- Holds a miniature vacuum swivel upright in a hollow joint post, while the swivel's head turns with the arm.
- Post: 11 mm bore, stainless steel. The aluminium piece screwed on top continues the bore.
- Swivel body: 6.5 mm diameter, 24 mm long, on the post's axis. It must neither turn nor creep, yet come out for replacement.
- A 1.6 mm sensor cable and a 1 mm earth lead pass the swivel in the same bore.
- The only load is the swivel's slight friction. No grease or loose particles.
- Two per robot, so 600 a year.

Nothing here needs strength, only a steady grip on two smooth diameters. Acetal gives that without glue or screws: it yields under a press fit and doesn't scratch the swivel. I turn it from rod.

The outside is 11.08 mm for the 11 mm bore. That is more interference than metal would take, but a slit ring of soft plastic takes it as long as its bore is free to close. The bore is 6.7 mm, clear of the swivel. A slit 3.175 mm wide runs the full length through one side. It lets the bush close as it is pressed into the post, and the cable and earth lead lie in it, with 2.6 mm of lead in the 3.175 mm. The 2.25 mm between swivel and post gives the cable its depth. At 16 mm long, the bush holds more than half of the swivel's body and keeps it upright.

A plain slit sleeve with a 6.48 mm bore, gripping both over its full length, would hold far too hard for the swivel to come out again. Its wall would be 2.3 mm in those 2.25 mm, and the slit doesn't relieve that squeeze. It is 2.2%, or about 60 MPa in acetal, over some 240 mm²: 14 kN, and at a friction of 0.2 nearly 3 kN to push the swivel in. So the two grips are parted. The lower 8 mm has the 11.08 mm outside and grips the post as a slit ring. The upper 8 mm is turned down to 10 mm, clear of the post, and two 1 mm saw cuts, one in line with the slit and one square to it, part it into four fingers. In their top 2 mm the bore narrows to a 6.3 mm lip. With the ring below closed by the post, the lip springs each finger out by 0.14 mm. That takes 5 to 10 N a finger, so at the same friction the four hold the swivel with 4 to 8 N, and the slit ring holds in the post with roughly 5 to 10 N. This is little enough to draw the swivel out by hand. Over the years the acetal relaxes to about half of it, which is still enough for the swivel's slight friction. The bore under the lip has 0.06 mm of play all round and keeps the swivel upright. The swivel is pushed into the bush before the two go into the post, so that it doesn't drive the bush down. For a new swivel, tweezers first draw the bush out by a finger.

The model, in build123d, shows the bush as it is made, before the post closes the ring and the swivel spreads the fingers.

```python
"""Swivel bush."""

from functools import cache
from build123d import *

POST_BORE = 11
SWIVEL_D = 6.5
BUSH_L = 16


def corners(profile):
    """Radius and height of a turned profile's corners; it is given as (diameter, height) or (diameter, height, chamfer)."""
    points, out = [Vector(p[0] / 2, p[1]) for p in profile], []
    for k, (p, given) in enumerate(zip(points, profile)):
        near = points[k - 1], points[(k + 1) % len(points)]
        out += [p + (q - p).normalized() * given[2] for q in near] if len(given) > 2 else [p]
    return [(p.X, p.Y) for p in out]


def half_section(profile):
    return Face(Wire.make_polygon([(r, 0, z) for r, z in corners(profile)]))


SOFT_TIGHT, BUSH_SLIT = 0.08, 3.175  # for a press fit in acetal
BUSH_BORE, BUSH_LIP, BUSH_LIP_H = SWIVEL_D + 0.2, SWIVEL_D - 0.2, 2  # only the lip grips the swivel
FINGER_D, FINGER_L, FINGER_CUT = 10, 8, 1  # the fingers stand clear of the post, which grips only the ring below them
RING_TOP = BUSH_L - FINGER_L
SWIVEL_BUSH = [(BUSH_BORE, 0, 0.3), (POST_BORE + SOFT_TIGHT, 0, 0.3), (POST_BORE + SOFT_TIGHT, RING_TOP, 0.3), (FINGER_D, RING_TOP), (FINGER_D, BUSH_L, 0.3),
               (BUSH_LIP, BUSH_L, 0.3), (BUSH_LIP, BUSH_L - BUSH_LIP_H), (BUSH_BORE, BUSH_L - BUSH_LIP_H)]


@cache
def make_swivel_bush():
    """Its ring is pressed into a post, and its four fingers hold the swivel; the sensor cable and the earth lead lie in its slit."""
    with BuildPart() as bush:
        revolve(half_section(SWIVEL_BUSH), Axis.Z)
        Box(BUSH_SLIT, POST_BORE, BUSH_L, align=(Align.CENTER, Align.MIN, Align.MIN), mode=Mode.SUBTRACT)
        with Locations((0, 0, RING_TOP)):  # two saw cuts part the fingers
            for x, y in ((FINGER_CUT, POST_BORE), (POST_BORE, FINGER_CUT)):
                Box(x, y, FINGER_L, align=(Align.CENTER, Align.CENTER, Align.MIN), mode=Mode.SUBTRACT)
    return bush.part


result = make_swivel_bush()
```
